Spilt water must stay inside a planter's tank where the tank meets the shell above it. The joint has a groove 1.9 mm wide and 1.7 mm deep in the tank's flange. Its centre line is a rounded rectangle 67.9 mm wide and 76.9 mm long, with corner radii of 18 mm at the front and 28 mm at the rear.

A flat skirt, 1.5 mm wide, comes down over the groove and stops 1.4 mm above its floor. Only four screws pull the joint together, and all stand at the sides. Expect the gap to open to about 1.8 mm at the rear over the years. The plastic flange is thin, so the closing force must stay low. It sees splashes without pressure, indoors. 60,000 a year, laid in by hand.

The gap varies from 1.4 to about 1.8 mm, so the ring has to be taller than the wide end and still soft at the narrow end. It is 2.15 mm high: squeezed 35% near the screws, with 0.35 mm left at the rear while the ring is new and of full height. A ring moulded 0.1 mm low, which has lost a tenth of its 0.65 mm squeeze to set, still keeps about 0.185 mm there, if the gap opens to 1.8 mm. With a foot 0.2 mm lower, the ring would keep only 0.005 mm in the same case, too little to seal. The taller ring in 40 Shore A would press about half as hard again as the lower one and push the gap wider; 30 Shore A is about a third softer, so the force stays about that of the lower ring in 40 Shore A. What is left at the rear has to be tested, and the gap there has to be measured with this ring in place.

Silicone suits this, since it keeps its spring for years; I ask for 30 Shore A. The lower 1.2 mm is a plain foot, 1.2 mm wide, that stands steady in the groove. Above it the flanks taper by 25° to a ridge 0.3 mm wide, which yields under little force. The section fills about 81% of the closed groove, so the rubber has somewhere to go.

The flat underside is the parting face of a simple compression mould.

The model, in CadQuery:

```python
"""Tank seal."""

import cadquery as cq

TANK_HALF, TANK_FRONT, TANK_BACK, TANK_R = 32, -24, 49, (16, 26)
SEAL = (1.35, 2.55)
SEAL_H = 2.15  # stays squeezed where the gap opens to 1.8, even if moulded 0.1 low
SEAL_FOOT, SEAL_FLANK = 1.2, 25


def tank_outline(grow):
    """The tank's inside at its top, made larger by grow."""
    y0, y1 = TANK_FRONT - grow, TANK_BACK + grow
    return (
        cq.Sketch()
        .push([(0, (y0 + y1) / 2)])
        .rect(2 * (TANK_HALF + grow), y1 - y0)
        .reset()
        .vertices("<Y")
        .fillet(TANK_R[0] + grow)
        .reset()
        .vertices(">Y")
        .fillet(TANK_R[1] + grow)
        .reset()
    )


def tank_ring(inner, outer, height):
    hole = cq.Workplane("XY").placeSketch(tank_outline(inner)).extrude(height)
    return cq.Workplane("XY").placeSketch(tank_outline(outer)).extrude(height).cut(hole)


# silicone, 30 Shore A
foot_top = cq.Workplane("XY", origin=(0, 0, SEAL_FOOT))
lip = foot_top.placeSketch(tank_outline(SEAL[1])).extrude(
    SEAL_H - SEAL_FOOT, combine=False, taper=SEAL_FLANK
)
opening = foot_top.placeSketch(tank_outline(SEAL[0])).extrude(
    SEAL_H - SEAL_FOOT, combine=False, taper=-SEAL_FLANK
)
seal = lip.cut(opening).union(tank_ring(*SEAL, SEAL_FOOT))

result = seal
```
